Wheel centre for a small ground robot, 40 needed a year.

- Datum: the drive horn's face is z = 0, with z pointing outward along the wheel axis.
- Horn: 32 mm disc, 4 mm thick, with a centring pilot 10 mm in diameter and 2.5 mm high. Four M3 threads on a 22 mm circle. A centre screw sits inside the pilot and should stay reachable.
- Tyre: hollow rubber, 100 mm across, from z = 0 to 20. Its beads sit on 83 mm diameter and hook behind lips of 86 mm diameter, 1.5 mm wide, at both edges. They are stretched over the lips and glued.
- Torque: 0.5 N m lasting, 1.2 N m at stall, at up to 60 rpm.
- Weight: up to about 18 N a wheel, with knocks from 10 mm sills.
- Dry use, sometimes in the sun.

The tyre fixes the outside and the horn fixes the centre; what is free is how to join them lightly. I print the rim in ASA, horn face down, so that the seating face is flat and no support is needed.

Four spokes run from hub to barrel, tapering from about 9.6 to 7.6 mm wide. Each has a 4 mm floor and two ribs 1.8 mm thick, which fall from 11 to 8 mm high toward the barrel. This puts depth where a sideways knock bends them most. The barrel is 2 mm thick under the beads.

A 10.3 mm hole fits over the pilot and leaves the horn's centre screw in reach. Two M3 screws suffice: at stall each carries 1.2 / (2 × 0.011) = 55 N. Their heads are sunk to leave 8 mm of grip, so a 12 mm screw fills the horn's 4 mm thread.

The model, in build123d:

```python
"""Rim."""

from build123d import *

M3_CLEAR = 3.4
FLANGE_COUNTERBORE = 7.5
LEAD_IN = 0.4
DISC_D = 32
DISC_CIRCLE = 22
DISC_HOLES = [(DISC_CIRCLE / 2, 0), (0, DISC_CIRCLE / 2), (-DISC_CIRCLE / 2, 0), (0, -DISC_CIRCLE / 2)]
PILOT_D = 10
WHEEL_W = 20
RIM_LIP_D, RIM_SEAT_D, RIM_BORE_D, RIM_LIP_W, RIM_FLARE = 86, 83, 79, 1.5, 1.5
SPOKES, SPOKE_ROOT_W, SPOKE_TIP_W, SPOKE_RIB, SPOKE_TIP_H, SPOKE_FLOOR = 4, 11, 7.5, 1.8, 8, 4
WHEEL_HUB_D, WHEEL_HUB_H, WHEEL_BOSS_D, WHEEL_GRIP, PILOT_PLAY = 23, 11, 11, 8, 0.3


def round_edges(builder, radius, z):
    """The circles of that radius about the z axis, at that height."""
    return [e for e in builder.edges().filter_by(GeomType.CIRCLE) if abs(e.radius - radius) < 1e-4 and (e.arc_center - Vector(0, 0, z)).length < 1e-4]


lip, seat, bore = RIM_LIP_D / 2, RIM_SEAT_D / 2, RIM_BORE_D / 2
slope, hub = lip - seat, WHEEL_HUB_D / 2
with BuildPart() as spoke:
    with BuildSketch():
        Polygon((0, -SPOKE_ROOT_W / 2), (bore + 1, -SPOKE_TIP_W / 2), (bore + 1, SPOKE_TIP_W / 2), (0, SPOKE_ROOT_W / 2), align=None)
    extrude(amount=WHEEL_HUB_H)
    with BuildSketch(Plane.XY.offset(SPOKE_FLOOR)):  # the groove between the twin ribs
        root, tip = SPOKE_ROOT_W / 2 - SPOKE_RIB, SPOKE_TIP_W / 2 - SPOKE_RIB
        Polygon((0, -root), (bore + 1, -tip), (bore + 1, tip), (0, root), align=None)
    extrude(amount=WHEEL_HUB_H, mode=Mode.SUBTRACT)
    with BuildSketch(Plane.XZ):  # the ribs fall toward the barrel
        Polygon((DISC_D / 2, WHEEL_HUB_H), (bore + 1, SPOKE_TIP_H), (bore + 1, WHEEL_HUB_H), align=None)
    extrude(amount=SPOKE_ROOT_W, both=True, mode=Mode.SUBTRACT)
with BuildPart() as rim:
    with BuildSketch(Plane.XZ):
        Polygon((bore, 0), (lip, 0), (lip, RIM_LIP_W), (seat, RIM_LIP_W + slope), (seat, WHEEL_W - RIM_LIP_W - slope), (lip, WHEEL_W - RIM_LIP_W),
                (lip, WHEEL_W), (bore + RIM_FLARE, WHEEL_W), (bore, WHEEL_W - 2 * RIM_FLARE), align=None)
    revolve(axis=Axis.Z)
    with PolarLocations(0, SPOKES):
        add(spoke.part)
    with BuildSketch():
        Circle(hub)
        with Locations(*DISC_HOLES):
            Circle(WHEEL_BOSS_D / 2)
    extrude(amount=WHEEL_HUB_H)
    with Locations(Plane.XY.offset(WHEEL_HUB_H)):
        Hole((PILOT_D + PILOT_PLAY) / 2)
        with Locations(*DISC_HOLES[::2]):
            CounterBoreHole(M3_CLEAR / 2, FLANGE_COUNTERBORE / 2, WHEEL_HUB_H - WHEEL_GRIP)
        with Locations(*DISC_HOLES[1::2]):
            Hole(M3_CLEAR / 2)
    chamfer(round_edges(rim, (PILOT_D + PILOT_PLAY) / 2, 0), LEAD_IN)

result = rim.part
```
